- Closes the top and both long sides of a mains-powered box whose folded chassis forms the base and ends.
- Datum: centre of the chassis underside; x lengthwise, y up, z across, mm.
- Chassis: 217 long, 160 wide, 145 high.
- M3 threads in the chassis: on each long side at x −80 and 60, y 9.5; on top at x ±101.5, z ±50.
- Earth: a 4 mm press-in stud inside the roof at x 70, z −45.
- Air: a fan with 1,845 mm² of opening blows in. The left end lets out through 810 mm²; the rest leaves through the long sides, beside a transformer up to y 57. Chassis flanges block the sides below y 16.
- Load: 100 N pushed lengthwise through either pair of top screws.
- IP20; dry air to 50 °C.
- Space: 260 long, 180 wide.
- 200 a year.

Three sides in one piece need only two folds, so I take 1.2 mm DC01 steel, laser cut, folded and zinc plated. The plating protects the steel and still conducts to the earth stud.

The inside is 160.6 mm wide, 0.3 mm of play a side over the chassis. At 224 mm long it overhangs each end by 3.5 mm. All eight screws are countersunk, so their heads add nothing to the 163 mm width. The 100 N puts 50 N of shear on each of two M3 screws, which is little.

Each long side has 15 upright slots of 3 x 20 mm at 7 mm pitch, from y 20 to 40, clear of the flanges and beside the transformer. Together they open 1,740 mm². With the left end's 810 that exceeds the fan's own opening. A width of 3 mm is far below the 12.5 mm probe of IP20.

CAD program (build123d, mm):

```python
"""Cover."""

from build123d import *

T = 1.2
BEND_R = T
BEND_OUT = BEND_R + T
LENGTH, WIDTH = 217, 160
DEPTH = 145
COVER_LENGTH = 224
PLAY = 0.3  # a side, wherever a folded piece goes over another
MID = WIDTH / 2 + PLAY + T
WALL = LENGTH / 2
LIP_SCREWS = [(i * (WALL - 7), k * 50) for i in (-1, 1) for k in (-1, 1)]
COVER_SCREWS = [(x, 9.5) for x in (-80, 60)]  # uneven, so that the cover fits one way round
COVER_HOLE = 4.4
COUNTERSINK = 6
VENT, VENT_PITCH = (20, 3), 7
SIDE_VENTS = [(i * VENT_PITCH, 30) for i in range(-7, 8)]  # the air leaves past the transformer
EARTH_D = 4
COVER_BOND = (70, -45)
STANDING = (Align.CENTER, Align.MIN)
UP = Rot(-90, 0, 0)
COVER_SEATS = [*[Pos(x, y, k * MID) * Rot(90 - 90 * k, 0, 0) for k in (-1, 1) for x, y in COVER_SCREWS],
               *[Pos(x, DEPTH + T, z) * UP for x, z in LIP_SCREWS]]


def channel(width, height):
    """Section of a bent U by its outside sizes, its back on the x axis."""
    with BuildSketch() as s:
        Rectangle(width, height, align=STANDING)
        fillet(s.vertices().group_by(Axis.Y)[0], BEND_OUT)
        with Locations((0, T)):
            RectangleRounded(width - 2 * T, 2 * height, BEND_R, align=STANDING, mode=Mode.SUBTRACT)
    return s.sketch


with BuildPart() as p:
    with BuildSketch(Plane.ZY):
        with Locations((0, DEPTH + T)):
            add(channel(2 * MID, DEPTH + T), rotation=180)
    extrude(amount=COVER_LENGTH / 2, both=True)
    with BuildSketch():
        with Locations(*SIDE_VENTS):
            SlotOverall(*VENT, rotation=90)
    extrude(amount=MID, both=True, mode=Mode.SUBTRACT)
    with BuildSketch(Plane.XZ.offset(-DEPTH)):
        with Locations(COVER_BOND):
            Circle(EARTH_D / 2)
    extrude(amount=-T, mode=Mode.SUBTRACT)
    with Locations(*COVER_SEATS):
        CounterSinkHole(COVER_HOLE / 2, COUNTERSINK / 2, T, 90)

result = p.part
```
